This ring carries the neutral pole, about 2 A, on the turning cord end of a mains hair tool. A sprung contact 3.6 mm wide rubs on it, centred 2.1 mm from the ring's front end, which is the datum.

The ring is moulded into a plastic rotor and must lie flush with its 6 mm outside diameter. From 4.5 mm on, the rotor's flange covers it. The live core passes through the ring in a 2.7 mm insulating tube, whose centre is 0.6 mm off the axis at 5.5 mm from the datum. The neutral conductor, 1.2 mm of bare copper, enters from the rear on the opposite side and is to be soldered to the ring, with no solder on the rubbed track. Keep 0.4 mm between that copper and the tube. Each tool has one; we build 100,000 a year.

A plain tube is enough here: brass, sawn to 7 mm, drilled once, tumbled and silver plated for the rubbing contact.

The outside is 6 mm, to lie flush. The wall is 0.5 mm, which leaves a 5 mm bore. With the copper against the wall on one side and the insulating tube off centre on the other, about 0.5 mm remains between them.

The contact rubs from 0.3 to 3.9 mm. A 1.2 mm hole through one side, 5.5 mm from the front end, lets solder flow onto the copper from outside. Its front edge is at 4.9 mm, so the joint ends up under the rotor's flange and clear of the track. The ring runs on to 7 mm, so that the copper has a length of bore to lie in.

The model, in FreeCAD:

```python
"""Slip ring."""

import FreeCAD as App
import Part
from FreeCAD import Vector

STUB_D = 6
RING_D, RING_WALL, RING_L, RING_X, RING_HOLE_X = STUB_D, 0.5, 7, 27.2, 32.7
COPPER_D = 1.2


def make_slip_ring():
    """The neutral core lies in its bore, and is soldered through the hole."""
    ring = Part.makeCylinder(RING_D / 2, RING_L).cut(
        Part.makeCylinder(RING_D / 2 - RING_WALL, RING_L)
    )
    solder_hole = Part.makeCylinder(
        COPPER_D / 2, RING_D, Vector(0, 0, RING_HOLE_X - RING_X), Vector(-1, 0, 0)
    )
    return ring.cut(solder_hole)


result = make_slip_ring()
Part.show(result)
```
